This is one end wall of a blower housing in a grill hood. The datum is the wheel's axis, on the housing's inner end face; x across, y up, z outward.

- Housing wall, 0.76 thick: inner faces at x −160 and 120, y −140 and, right of x −45, 99; corner radii 144 lower left, 122 lower right, 107 upper right. It is open at the top from x −160 to 5.
- Mounting plate: underside at y 150, M4 screws at x −140.5 and −14, z 25.1. Its outlet hole overshoots the housing to z 21.5 and must be closed there.
- Inlet ring: 216 in diameter, four M4 screws on a 101 radius at 45° to the axes. At the front of a blower the same screws hold the motor bracket, which carries the motor and the wheel: 3.2 kg in all. The 180 mm wheel must pass out once the ring is off.
- Foot rail: lies against the outer face, y −134 to −154, nuts at x −61 and 38, y −146.

The blower weighs 5.4 kg and runs at 1,600 rpm in greasy, damp air. The piece serves at the front of one blower and the rear of the other, where only the rear has the rail. 3,000 a year.

A flat sheet with one flange covers all of this. I use galvanised steel, 1.21 mm, laser cut or blanked and bent once; the tack welds to the housing get zinc paint.

Except at the upper right, where it stands further out, the outline follows the housing wall 4.5 mm outside its inner face. That leaves a 3.7 mm ledge beyond the wall for the tacks.

At the top, a 34 mm flange turns outward under the mounting plate. It covers the overshoot of the outlet hole with 12.5 mm to spare and carries two clinch nuts for the plate's screws.

The inlet hole is 184 mm, so the wheel passes with 2 mm all round. Four more clinch nuts surround it for the ring and, at the front, the motor bracket.

A foot 123 mm wide reaches down to y −154. Its two slots, 8 × 5 mm and upright, take up height error between plate and rail. The foot is idle at the front of a blower, but keeping it there allows one shape for both places.

The model, in CadQuery:

```python
"""Left cheek. The flange lies under the outlet's lobe; the rear cheek's foot is screwed to the blower rail."""

import cadquery as cq

T, R = 1.21, 1.5
BEND = R + T
RELIEF = 1
CLINCH_HOLE = 5.4
WIDE_SLOT = (8, 5)
OUTLET_X = 88.5
OUTLET_W = 165
OUTLET_D = 153
BLOWER_SCREWS_X, BLOWER_SCREW_Y = (25.5, 152), 101.6
SCROLL_W = OUTLET_D
DROP = 150
SCROLL_IN = 160
SCROLL_DOWN = 140
SCROLL_OUT = 120
SCROLL_RADII = (144, 122, 107)
CHEEK_MARGIN, CHEEK_FLANGE, CHEEK_FLANGE_END, CHEEK_HOLE = 4.5, 34, 25, 184
FOOT_X, FOOT_Y, FOOT_EDGE = (-61, 38), -146, 8
AXIS_X = OUTLET_X - OUTLET_W / 2 + SCROLL_IN
GUARD_SCREW_R = 101

m, top = CHEEK_MARGIN, DROP - BEND
left, bottom, right = -SCROLL_IN - m, -SCROLL_DOWN - m, SCROLL_OUT + m
r1, r2, r3 = SCROLL_RADII[0] + m, SCROLL_RADII[1] + m, right - CHEEK_FLANGE_END - m

foot = (
    cq.Workplane("XY")
    .center(sum(FOOT_X) / 2, FOOT_Y - FOOT_EDGE + 5 * FOOT_EDGE / 2)
    .rect(FOOT_X[1] - FOOT_X[0] + 3 * FOOT_EDGE, 5 * FOOT_EDGE)
    .extrude(T)
    .edges("|Z")
    .fillet(4)
)

plate = (
    cq.Workplane("XY")
    .moveTo(left, top)
    .lineTo(left, bottom + r1)
    .tangentArcPoint((r1, -r1))
    .lineTo(right - r2, bottom)
    .tangentArcPoint((r2, r2))
    .lineTo(right, top - r3)
    .tangentArcPoint((-r3, r3))
    .close()
    .extrude(T)
    .union(foot)
    .pushPoints([(x, FOOT_Y) for x in FOOT_X])
    .slot2D(*WIDE_SLOT, angle=90)
    .cutThruAll()
    .pushPoints([(0, 0)])
    .circle(CHEEK_HOLE / 2)
    .cutThruAll()
    .polarArray(GUARD_SCREW_R, 45, 360, 4)
    .circle(CLINCH_HOLE / 2)
    .cutThruAll()
)

# A flange bent up along the top edge
flange = (
    cq.Workplane("YZ", origin=(left, 0, 0))
    .moveTo(top - RELIEF, 0)
    .lineTo(top, 0)
    .tangentArcPoint((BEND, BEND))
    .lineTo(DROP, CHEEK_FLANGE)
    .lineTo(DROP - T, CHEEK_FLANGE)
    .lineTo(DROP - T, BEND)
    .tangentArcPoint((-R, -R))
    .lineTo(top - RELIEF, T)
    .close()
    .extrude(CHEEK_FLANGE_END - left)
)

blower_screws = (
    cq.Workplane("XZ", origin=(0, DROP, 0))
    .pushPoints([(x - AXIS_X, BLOWER_SCREW_Y - SCROLL_W / 2) for x in BLOWER_SCREWS_X])
    .circle(CLINCH_HOLE / 2)
    .extrude(3 * T, both=True)
)

result = plate.union(flange).cut(blower_screws)
```
